Grippers are screwed to this flange at the tip of a robot arm and changed often. Its front must follow ISO 9409-1-31.5-4-M5: 40 mm across, four M5 threads on a 31.5 mm circle, a 20 mm H7 recess and a 5 mm pin hole on the same circle. Behind, it sits on a reducer's output, which is the datum: 40 mm across, with a 20 mm recess 5 mm deep, a 4 mm dowel at 15.5 mm radius in line with the tool's pin, and six M3 threads on a 29 mm circle at 75°, 105°, 165°, 195°, 255° and 285° from that pin. A 7 mm hole in the recess leads to the grease and must be closed. To set the joint's zero, a gauge blade fits a 6 mm groove on the wrist, 22.5° clockwise from the tool's pin as seen from the front; the flange needs one to match, 3 mm deep, at the rim of its rear face. The load is 6 kg, up to 100 mm ahead and 50 mm off the axis, with 23 N m of peak torque. 50 a year, for workshop air with oil mist.

Threads that are used at every gripper change should be steel, so I turn the flange from C45 bar, then drill, tap and ream it on the mill, and zinc it against the mist.

It is 20 mm thick. The M3 heads sink 10 mm below the tool face, which leaves 10 mm under them, and the tool's pin hole from the front stays clear of the dowel's slot behind it. The six screws sit between the M5 threads, with at least 1.5 mm of metal between the holes. At the peak each passes 23 / (6 × 0.0145) = 264 N by friction.

A pilot centres the flange in the 20 mm recess, and the dowel lies in a radial slot, so it only sets the angle. The pilot ends in a 16 mm step with an O-ring round it. Once the flange is screwed on, the ring closes the grease hole; with the flange off, a driver or a grease nozzle can get in.

CAD program (OpenSCAD, mm):

```openscad
// Tool flange. z runs toward the tool: the reducer's output face lies at z = 100, the tool face at z = 120; the tool's pin is on +x.

$fn = 96;
eps = 0.01;

TOOL_LENGTH = 120;
PITCH = 0.8;        // M5
TAP_DRILL = 4.2;    // M5
CLEARANCE = 3.4;    // M3
COUNTERBORE = 6;    // M3
PLAY = 0.04;  // off each pilot's diameter
LEAD_IN = 0.5;
THIN_DEPTH = 1.15;
PRESS = 0.02;  // play of the dowel across its slot
WRIST_PIN = [4, 10];
// at the joint's zero a gauge blade fits this groove and its match on the wrist
ZERO_WIDTH = 6;
ZERO_DEPTH = 3;

// strain wave reducer, unit 14, 80 to 1, 7.8 N m
J6_HEIGHT = 36;
J6_OUT_PCD = 29;
J6_OUT_ANGLES = [75, 105, 165, 195, 255, 285];
J6_PILOT = 20;
J6_PIN_PCD = 31;
J6_PIN_ANGLE = 0;

KEY_GAP = 0.5;
J6_ZERO_ANGLE = -22.5;
NOSE_END = 64;

// ISO 9409-1-31.5-4-M5
TOOL_D = 40;
TOOL_PCD = 31.5;
TOOL_M = 5;
TOOL_RECESS = 20;
TOOL_RECESS_DEPTH = 6;
TOOL_PIN = 5;
TOOL_SCREW_SUNK = 10;

TOOL_START = NOSE_END + J6_HEIGHT;
// an O-ring round a step on the tool flange's pilot shuts the driver's way into the J6 grease
OUTPUT_RECESS = 5;
TOOL_STEP = 16;
TOOL_GAP = 0.2;

module polar(pcd, angles) {
    for (angle = angles)
        rotate([0, 0, angle]) translate([pcd / 2, 0, 0]) children();
}

module bore(d, depth) {
    translate([0, 0, -depth]) cylinder(d = d, h = depth + eps);
}

// A bore that locates something, with its lead-in.
module seat(d, depth) {
    bore(d, depth);
    translate([0, 0, -LEAD_IN])
        cylinder(r1 = d / 2, r2 = d / 2 + LEAD_IN + eps, h = LEAD_IN + eps);
}

// A blind thread; the drill goes three pitches further.
module tapped(m, depth) {
    bore(m, depth);
    bore(TAP_DRILL, depth + 3 * PITCH);
}

module screw_hole(depth, sunk) {
    bore(CLEARANCE, depth + eps);
    bore(COUNTERBORE, sunk);
}

// A slot along x, upward from z = 0; its round ends reach from start to end.
module slot(start, end, width, depth) {
    translate([0, 0, -eps])
        linear_extrude(depth + eps)
            hull()
                for (x = [start + width / 2, end - width / 2])
                    translate([x, 0]) circle(d = width);
}

// A slot for half of a dowel, which so clocks the link and leaves the centring to its register.
module pin_slot(pin) {
    width = pin[0] + PRESS;
    slot(-(1 + width) / 2, (1 + width) / 2, width, pin[1] / 2 + KEY_GAP);
}

// A groove for the mastering gauge.
module zero_groove(start, end) {
    slot(start, end, ZERO_WIDTH, ZERO_DEPTH);
}

TOOL_END = TOOL_START - OUTPUT_RECESS + TOOL_GAP;
TOOL_SHOULDER = TOOL_START - OUTPUT_RECESS + THIN_DEPTH;
PILOT_R = (J6_PILOT - PLAY) / 2;
TOOL_SECTION = [
    [0, TOOL_END],
    [TOOL_STEP / 2, TOOL_END],
    [TOOL_STEP / 2, TOOL_SHOULDER],
    [PILOT_R - TOOL_GAP, TOOL_SHOULDER],
    [PILOT_R, TOOL_SHOULDER + TOOL_GAP],
    [PILOT_R, TOOL_START],
    [TOOL_D / 2 - LEAD_IN, TOOL_START],
    [TOOL_D / 2, TOOL_START + LEAD_IN],
    [TOOL_D / 2, TOOL_LENGTH - 1],
    [TOOL_D / 2 - 1, TOOL_LENGTH],
    [TOOL_RECESS / 2 + LEAD_IN, TOOL_LENGTH],
    [TOOL_RECESS / 2, TOOL_LENGTH - LEAD_IN],
    [TOOL_RECESS / 2, TOOL_LENGTH - TOOL_RECESS_DEPTH],
    [0, TOOL_LENGTH - TOOL_RECESS_DEPTH]
];

difference() {
    rotate_extrude() polygon(TOOL_SECTION);

    translate([0, 0, TOOL_LENGTH]) {
        polar(J6_OUT_PCD, J6_OUT_ANGLES)
            screw_hole(TOOL_LENGTH - TOOL_START, TOOL_SCREW_SUNK);
        polar(TOOL_PCD, [45, 135, 225, 315]) tapped(TOOL_M, 10);
        polar(TOOL_PCD, [0]) seat(TOOL_PIN, 8);
    }

    translate([0, 0, TOOL_START]) {
        polar(J6_PIN_PCD, [J6_PIN_ANGLE]) pin_slot(WRIST_PIN);
        rotate([0, 0, J6_ZERO_ANGLE])
            zero_groove(TOOL_D / 2 - 4, TOOL_D / 2 + ZERO_WIDTH);
    }
}
```
